Dirt in a robot vacuum passes from a floating roller deck, through a fixed wall, into a removable dust cassette. This duct piece joins the three without leaking. Distances are from the foot of the wall's front face.
- Deck throat: 33 x 13 mm inside, 37 x 17 mm outside. Its end is 9 mm ahead of the wall at mid-height and leans 22 degrees forward at the top. Beads 0.8 mm high and 1.2 mm long run along its top and bottom edges.
- The throat rises up to 8 mm as the deck floats, and must do so easily. It swings up by 7 degrees, which also draws it about 2 mm forward.
- Wall: 2.2 mm thick at the window's centre, from 0.3 to 2.5 mm behind the datum. It tapers from 2.4 mm below the window to 2.0 mm above. The window is 40 x 20 mm, and its centre is 4 mm above the throat's rest position.
- Cassette: its front is 4 mm behind the datum at the window's centre and leans 0.6 degree, further back at the bottom. It slides in and out by hand.
- Up to 6,500 Pa of suction, with dust and grit.
- 60,000 a year.

Only about 9 mm of length has to absorb 8 mm of rise, so the piece must be very soft there and firm at its ends. Silicone of 40 Shore A, pressed between two jaws and stripped off its core, allows that.

Two pleats, 4.8 mm deep, have an even wall of about 0.6 mm. They are set further up than the throat, since its slanted end leaves about 12 mm of length above but only 5 mm below. As the window lies at mid-float, the throat is never more than about 4 mm off its centre. But the piece is moulded to the rest position, so the pleats are free of load there and shear the full 8 mm one way as the deck rises, while they stretch by about 2 mm. Moulded to mid-float, they would shear 4 mm each way, but push the deck up at rest.

At the front, a sleeve 1.7 mm thick hooks over the throat's beads. Next comes a groove that snaps into the window. Its rear side lies on the wall and leans with it, so the groove is 2.45 mm wide below and 2.25 mm above. Behind the wall, a thin lip flares out to 46 x 26 mm. It leans with the cassette's front and reaches 0.6 mm too far, so the cassette squeezes it by 0.6 mm all round. A groove 2.5 mm wide all round would let the lip give way by 0.25 mm above and 0.05 mm below before its rear side met the tapered wall, and leave a squeeze of only 0.35 mm above and 0.55 mm below. The groove's front side stands off the wall by about 0.25 mm above and 0.05 mm below. That does no harm, as the cassette presses the piece forward. The lifting force and the pleats' stiffness against suction are to be tested.

The part in CadQuery (millimetres):

```python
"""Bellows. y is up and z points rearward, to the cassette. The brief's datum is at z = 61; the middle of the throat's end, at rest, is at y = 31.5 and z = 52."""

import math
import cadquery as cq

DRAFT = 0.6
THROAT = (16.5, 25, 38)  # half width, bottom, top
THROAT_END, THROAT_SLANT, THROAT_BEAD = 52, 22, (0.8, 1.2)  # the end leans forward, which leaves the bellows more length
PLEAT_WALL, PLEAT_DEPTH, PLEAT_LIFT = 0.5, 4.8, 1.2  # the bellows, in silicone of 40 Shore A, is thin and deep so that the deck floats
INLET_RISE = 4  # the cassette's inlet lies at the middle of the deck's float
SEAM_Z = 55
BAY_WALL_Y = (61, 63.6)
LIP_Y = 65.4


def pos(x, y, z=0):
    return cq.Location((x, y, z))


def pad(w, h, r):
    wire = cq.Workplane("XY").rect(w, h).val()
    return wire.fillet2D(r, wire.Vertices())


def throat_outline(by):
    half, low, high = THROAT
    return pad(2 * (half + by), high - low + 2 * by, max(by, 0.8)).moved(pos(0, (low + high) / 2))


def throat_frame(t=0):
    """From the throat's slanted end (t = 0) to the window in the wall (t = 1)."""
    origin = (0, sum(THROAT[1:]) / 2 + t * INLET_RISE, THROAT_END + t * (BAY_WALL_Y[0] - 0.5 - THROAT_END))
    return cq.Location(origin, (1, 0, 0), -(1 - t) * THROAT_SLANT)


LIP_FRAME = cq.Location((0, SEAM_Z, LIP_Y), (1, 0, 0), -DRAFT)  # the bellows' lip leans as the cassette's front does


def bellows_skins():
    """The outer and inner sections: a sleeve that is hooked over the throat's beads, two pleats, a groove for the wall and a lip for the cassette."""
    (half, low, high), (bead, long), (wall_in, wall_out) = THROAT, THROAT_BEAD, (BAY_WALL_Y[0] + 0.1, BAY_WALL_Y[1] - 0.34)  # wall_out is the wall's rear face at the height SEAM_Z

    def slanted(t, by, along=0, lift=0):
        stretch = 1 / math.cos(math.radians((1 - t) * THROAT_SLANT))
        section = pad(2 * (half + by), (high - low + 2 * by) * stretch, max(by, 1.9))
        return section.moved(pos(0, 0, along) * throat_frame(t) * pos(0, lift))

    def upright(stations):
        return [throat_outline(by).moved(pos(0, INLET_RISE, z)) for z, by in stations]

    def leaning(stations):  # as the wall's rear face and the cassette's front do
        return [throat_outline(by).moved(pos(0, 0, z - LIP_Y) * LIP_FRAME * pos(0, INLET_RISE - SEAM_Z)) for z, by in stations]

    folds = [(k / 4, PLEAT_DEPTH * (k % 2), PLEAT_LIFT * (k % 2)) for k in range(1, 5)]  # deeper above, where the length is
    land = (-PLEAT_WALL, PLEAT_WALL)  # the back of each fold is flat, which keeps the wall even
    outer = [slanted(t, by + PLEAT_WALL, along, lift) for t, by, lift in folds for along in (land if by else [0])]
    inner = [slanted(t, by, along, lift) for t, by, lift in folds for along in ([0] if by else land)]
    outside = [slanted(0, 3.6, -2.6), slanted(0, 3.6, 0.2 - PLEAT_WALL), *outer,
               *upright([(wall_in - 0.55, 4.1), (wall_in, 4.1), (wall_in + 0.02, 3.5)]),
               *leaning([(wall_out, 3.5), (wall_out + 0.02, 4.4), (wall_out + 0.4, 4.6), (LIP_Y, 6.6)])]
    inside = [slanted(0, 1.9, -2.6), slanted(0, 1.9, -long - 0.1), slanted(0, 2 + bead, -long - 0.05), slanted(0, 2 + bead, 0.2), *inner,
              *leaning([(wall_out, 2.2), (wall_out + 0.6, 3.6), (LIP_Y, 5.5)])]
    return [outside, inside]


outside, inside = bellows_skins()
bellows = cq.Workplane(obj=cq.Solid.makeLoft(outside, True)).cut(cq.Workplane(obj=cq.Solid.makeLoft(inside, True)))

result = bellows
```
